- Turns with the tilt shaft of a cooking head. Trips a limit switch at each end of 93° of travel, and is the hard stop 3° further on.
- Datum: the shaft's axis. Shaft 35 mm; its key is 10 wide and stands up to 19.8 from the axis.
- Axial room 5.65 mm, shim included, between a gearbox hub and a circlip.
- Two switches, 129.7° apart, with faces 29 from the axis. Plungers stand out 3.5, have a 1.4 mm tip radius, trip after 1.5 and bottom after 3.
- Opposite them, two fixed screw heads of 13 mm on a 35 mm radius, 135° apart.
- Fixed posts begin at a radius of 50.
- Drive torque 60 N·m, also against the stop.
- Dry, greasy. Yearly need: 300.

One flat piece can do both jobs: a lobe for the switches and, opposite, a dog for the screw heads. It is laser-cut from 5 mm 304 with its keyway, so their angles can't drift apart.

The base circle has a 25 mm radius and clears a free plunger by 0.5 mm. The lobe rises to 28 mm. It presses a plunger 2.5 mm of its 3 and still passes 1 mm under the switch, so an overrun can't crush one. Its flanks leave the base circle 40° either side of the middle, which trips each switch 18.4° before the lobe's middle reaches it. The lobe lies over the keyway, where it adds metal.

The dog is 8.6 mm wide and reaches 40 mm out, which gives 99° between the stops. At 60 N·m its root sees about 250 MPa, over the 210 MPa proof stress of 304. It may take a slight set, but won't fold. That misses the need: the stop must bear this torque, and only one switch stands before it at each end. So the cam must be cut from 5 mm S355 instead of 304. Its proof stress of 355 MPa is 1.4 times what the root sees, and in this dry, greasy place it won't rust.

The part in build123d (millimetres):

```python
"""Limit cam. Its lobe passes under either limit switch, so that no overrun can crush one."""

from math import acos, cos, radians, sin, tan
from build123d import *

BUSH_BORE = 35
TILT_UP, TILT_DOWN, OVERRUN = -13, 80, 3  # degrees: the two ends of the head's travel, and how far on the hard stops lie
GEARBOX_PCD = 70
STOP_ANGLES, STOP_HEAD_D, DOG_R = (202.5, 337.5), 13, 40
DOG_W = GEARBOX_PCD * sin(radians((STOP_ANGLES[1] - STOP_ANGLES[0] + TILT_UP - TILT_DOWN) / 2 - OVERRUN)) - STOP_HEAD_D
CAM_T = 5
CAM_R, CAM_LIFT, CAM_FLANK = 25, 3, 40  # each flank leaves the base circle CAM_FLANK from the lobe's middle
TILT_KEY = (10, 6, 40)
KEYWAY_TO = 19.9


def rounded_path(points, closed=False):
    """Edges through (x, y) corners; a third number rounds that corner."""
    spots, edges = [Vector(p[0], p[1]) for p in points], []
    ends = []
    for k, (point, spot) in enumerate(zip(points, spots)):
        if len(point) < 3 or not point[2]:
            ends.append((spot, spot))
            continue
        back, on = (spots[k - 1] - spot).normalized(), (spots[(k + 1) % len(spots)] - spot).normalized()
        half = acos(back.dot(on)) / 2
        first, last = spot + back * (point[2] / tan(half)), spot + on * (point[2] / tan(half))
        edges.append(Edge.make_three_point_arc(first, spot + (back + on).normalized() * (point[2] / sin(half) - point[2]), last))
        ends.append((first, last))
    pairs = zip(ends, ends[1:] + ends[:1] * closed)
    return edges + [Edge.make_line(a[1], b[0]) for a, b in pairs if (a[1] - b[0]).length > 1e-6]


def facing_up(edges):
    face = Face(Wire(edges))
    return face if face.normal_at().Z > 0 else -face


def outline(points):
    """A face within (x, y) or (x, y, radius) corners."""
    return facing_up(rounded_path(points, closed=True))


x, y = CAM_R * cos(radians(CAM_FLANK)), CAM_R * sin(radians(CAM_FLANK))
with BuildPart() as cam:
    with BuildSketch():
        add(outline([(0, 0), (x, -y), (CAM_R**2 / x, 0), (x, y)]))
        Circle(CAM_R + CAM_LIFT, mode=Mode.INTERSECT)
        Circle(CAM_R)
        Rectangle(DOG_R, DOG_W, align=(Align.MAX, Align.CENTER))
        Circle(BUSH_BORE / 2 + 0.1, mode=Mode.SUBTRACT)
        Rectangle(KEYWAY_TO, TILT_KEY[0] + 0.1, align=(Align.MIN, Align.CENTER), mode=Mode.SUBTRACT)
    extrude(amount=CAM_T)

result = cam.part
```
